Lid wanted for a small suction fan. It closes the open top of a moulded scroll housing and holds the motor, whose shaft carries the impeller inside. 200 a year; fine dust may reach the inside.

Datum is the fan's axis, seen from above. The housing's round part is centred at (4, -8), with an inner radius of 74 and 2.5 mm walls. Its outlet runs in +y from x 36 to 78 and ends at y 157. Bosses for 3.5 mm tapping screws stand at (-23, 66), (-68, -41), (4, -87), (76, -41) and (83, 120). The motor is 60 mm across, weighs 350 g and runs at 8,000 rpm on 80 W. It has a 16 mm pilot 2 mm high and four M4 threads on a 20 mm radius, at 45 degrees to the axes. The impeller's hub comes within 1 mm of the lid, so the lid mustn't sag or rattle.

With 1 mm between lid and hub, flatness comes first. A flat laser-cut sheet of 2 mm 5052 aluminium gives that without a tool. Its thickness also matches the 2 mm height of the motor's pilot, which sits in a 16.2 mm hole and centres the motor on the lid without reaching inside. Aluminium takes heat away from the motor's face as well, which a plastic lid wouldn't.

The outline follows the housing, 12 mm outside its inner wall: a circle of 86 mm radius and a tongue 66 mm wide over the outlet. That covers the walls, except for the last 4 mm of the outlet, and all five screw bosses, with about 7 mm from the boss centres to the edge round the scroll.

All nine screw holes are 4.5 mm, so the 3.5 mm screws have room for the moulding's shrinkage. The lid, and the impeller with it, can therefore sit up to 0.5 mm to one side, which the impeller can spare: at its nearest it is 5 mm from the scroll's wall. There are no folds and no coating.

The model, in build123d:

```python
"""Fan plate."""

import math
from build123d import *

def ring(centre, radius, count, start=0):
    return [centre * Rot(0, 0, start + k * 360 / count) * Pos(radius, 0) for k in range(count)]


def polar(radius, angle, centre=(0, 0)):
    return centre[0] + radius * math.cos(math.radians(angle)), centre[1] + radius * math.sin(math.radians(angle))


CLEAR = {3: 3.4, 4: 4.5, 5: 5.5, 6: 6.6, 8: 9, 10: 10.2}  # ISO 273 clearance holes, but a closer one for M10
THIN_T = 2
VOLUTE_R = 74
VOLUTE_OFF = (4, -8)
OUTLET_X = (36, 78)
OUTLET_L = 157
TONGUE_R = 4.5
FAN_FEET, FAN_LUGS = ([polar(VOLUTE_R + 5, a, VOLUTE_OFF) for a in angles] for angles in ((0, 180), (110, 205, 270, 335)))
FAN_LUGS += [(OUTLET_X[1] + 5, 120)]
FAN_CIRCLE = 20
CUT = Mode.SUBTRACT
STAND = (Align.CENTER, Align.CENTER, Align.MIN)


def rod(d, z0, z1, mode=Mode.ADD):
    with Locations((0, 0, min(z0, z1))):
        Cylinder(d / 2, abs(z1 - z0), align=STAND, mode=mode)


def holes(places, d, depth=12, above=1):
    with Locations(*places):
        rod(d, -depth, above, CUT)


def volute(z, grow, reach):
    with BuildSketch(Plane.XY.offset(z)) as plan:
        with Locations(VOLUTE_OFF):
            Circle(VOLUTE_R + grow)
        with Locations((OUTLET_X[0] - grow, VOLUTE_OFF[1])):
            Rectangle(OUTLET_X[1] - OUTLET_X[0] + 2 * grow, reach - VOLUTE_OFF[1], align=Align.MIN)
        if grow < TONGUE_R:
            fillet(plan.vertices().sort_by_distance((OUTLET_X[0], VOLUTE_OFF[1] + VOLUTE_R, z))[0], TONGUE_R - grow)
    return plan.sketch


with BuildPart() as plate:
    extrude(volute(0, 12, OUTLET_L - 4), amount=THIN_T)
    holes([Pos(x, y, THIN_T) for x, y in FAN_LUGS] + ring(Pos(0, 0, THIN_T), FAN_CIRCLE, 4, 45), CLEAR[4])
    holes([Pos(0, 0, THIN_T)], 16.2)

result = plate.part
```
